A jib crane's column, a pipe 457.2 mm outside, stands on this piece, which spreads its load onto the floor. Measured from the column's axis, six upright gussets 20 thick stand at 0° and every 60°, and run out to a radius of 562; six M24 anchor rods, placed to within 2 mm, come up on a 970 circle at −8° and every 60° from there, each under a 60 mm washer. The overturning moment is 14.3 kN m in any direction. On site the column is plumbed on three M20 jack screws, 25 mm of grout is poured beneath from one side, and a floor conduit of up to 50 mm may come up in the middle. Everything must lie within a 1.3 m circle, indoors, for 150 cranes a year.

The gussets need support out to 562 in six directions only, so I make a hexagon 1,000 across flats with its corners, at 577, under the gussets. A disc of the same reach would take a fifth more steel.

It is cut from 25 mm S235 plate, then drilled. The worst anchor pulls with 2 × 14.3 / (6 × 0.485) = 9.8 kN, 57.5 mm from the gusset's face. Taken by a strip 115 wide, that bends the plate with about 47 MPa, against a yield of 225 at this thickness.

The anchor holes are 30, which gives each rod 3 mm all round. Their centres lie 50 inside the flats. Three holes tapped M20 on a 900 circle, each at the middle of a flat, take the jack screws. A 60 hole in the centre passes the conduit and lets air out as the grout spreads.

CAD program (OpenSCAD, mm):

```openscad
// Base plate.

$fn = 96;

RIBS = 6;
BASE_AF = 1000;
BASE_T = 25;
BASE_HOLE = 60;  // vents the grout, which is poured from one side, and passes a floor conduit
ANCHOR_CIRCLE = 970;
ANCHOR_TURN = -8;
ANCHOR_HOLE = 30;
JACKS = 3;
JACK_CIRCLE = 900;
JACK_D = 20;  // tapped M20, for screws that hold the mast plumb until its grout has set
BACK = 90;  // the first jack screw's angle, at the middle of a flat

module rib_places() {
    for (k = [0 : RIBS - 1])
        rotate(k * 360 / RIBS) children();
}

module anchor_places() {
    rib_places()
        rotate(ANCHOR_TURN) translate([ANCHOR_CIRCLE / 2, 0]) children();
}

module jack_places() {
    for (k = [0 : JACKS - 1])
        rotate(BACK + k * 360 / JACKS) translate([JACK_CIRCLE / 2, 0]) children();
}

module plate() {
    linear_extrude(height = BASE_T)
        difference() {
            circle(r = BASE_AF / 2 / cos(180 / RIBS), $fn = RIBS);
            circle(d = BASE_HOLE);
            anchor_places() circle(d = ANCHOR_HOLE);
            jack_places() circle(d = JACK_D);
        }
}

plate();
```
